A drone's battery slides end-on into a bay and into a charger slot, both made for packs of 149 × 98 × 58 mm. This part is the open box; a lid closes it.

Origin: middle of the outer bottom. x along the length, y across, z toward the lid.

- The lid is bonded on at z = 54 and reaches 3 mm inside.
- The cells are a block of 131 × 93 × 45 mm, 1.25 kg, from x = −59.5 to 71.5.
- A power connector of 24 × 11 mm, long side along z, looks out of the end x = −74.5 at y = 38, z = 29. Two M2.5 screws from outside hold it, 17 mm to each side along z.
- In the aircraft the pack lies on its y = −49 side, on two lengthwise rails 36 mm apart; a hard landing presses it down with 41 N.
- The material must put itself out if a cell burns.
- 1,200 a year.

Cells 93 mm wide in a 98 mm slot leave 2.5 mm a side for wall, draft and room. That rules out thick walls and ribs. The box is moulded in flame-retardant PC-ABS, 1.5 mm thick.

The tool parts at the rim, where the box has its full 149 × 98 mm. The sides draw in by 0.6° toward the bottom, about 0.55 mm a side, which still leaves 0.4 mm beside the cells at the tightest place. Twice the draft would touch them.

Upright corners have a 4 mm radius and the bottom edge 2 mm, so the pack finds its way into the slot. The rails carry 41 N along the whole length. They press at z = 11 and 47, where no cell backs the wall: the block ends at z = 46.5 and stands about 0.5 mm off the side. The thin wall still bears it easily. Even all 41 N on the rail at z = 11, over 141 mm, bend it between bottom and lid with only 2.6 N mm per mm of length, or 7 MPa; PC-ABS yields at about 50 MPa.

The connector's window is 24.1 × 11.1 mm, a close fit that centres it, with a 2.9 mm screw hole on each side. One slide in the tool forms all three openings. The inside stays smooth for the cells and the lid.

The model, in CadQuery:

```python
"""Battery case."""

import cadquery as cq

FINE_DRAFT = 0.6
M25_HOLE = 2.9
PACK_L, PACK_H, PACK_W, PACK_WALL, PACK_SEAM = 149, 98, 58, 1.5, 54
PACK_R = 4
PLUG_Y = 38
PLUG_W = 24
PLUG_H = 11
PLUG_R = 1
PLUG_GAP = 0.05
PLUG_SCREWS = [(17, 0), (-17, 0)]


def outline(length, width, radius, inset=0):
    """A centred rectangle with rounded corners, its sides moved inward."""
    return (
        cq.Sketch()
        .rect(length - 2 * inset, width - 2 * inset)
        .vertices()
        .fillet(radius - inset)
    )


def pack(z1, inset=0):
    """The pack's outline from the seam down to z1; its sides lean in by the draft."""
    return (
        cq.Workplane("YX", origin=(0, 0, PACK_SEAM))
        .placeSketch(outline(PACK_H, PACK_L, PACK_R, inset))
        .extrude(PACK_SEAM - z1, taper=FINE_DRAFT)
    )


PLUG_FACE = cq.Plane(origin=(-PACK_L / 2, PLUG_Y, PACK_W / 2), xDir=(0, 0, 1), normal=(1, 0, 0))

plug = (
    cq.Workplane(PLUG_FACE)
    .workplane(offset=-1)
    .placeSketch(outline(PLUG_W, PLUG_H, PLUG_R, -PLUG_GAP))
    .extrude(4)
)
screws = (
    cq.Workplane(PLUG_FACE)
    .workplane(offset=-1)
    .pushPoints(PLUG_SCREWS)
    .circle(M25_HOLE / 2)
    .extrude(4)
)

case = (
    pack(0)
    .faces("<Z")
    .edges()
    .fillet(2)
    .cut(pack(PACK_WALL, PACK_WALL))
    .cut(plug)
    .cut(screws)
)

result = case
```
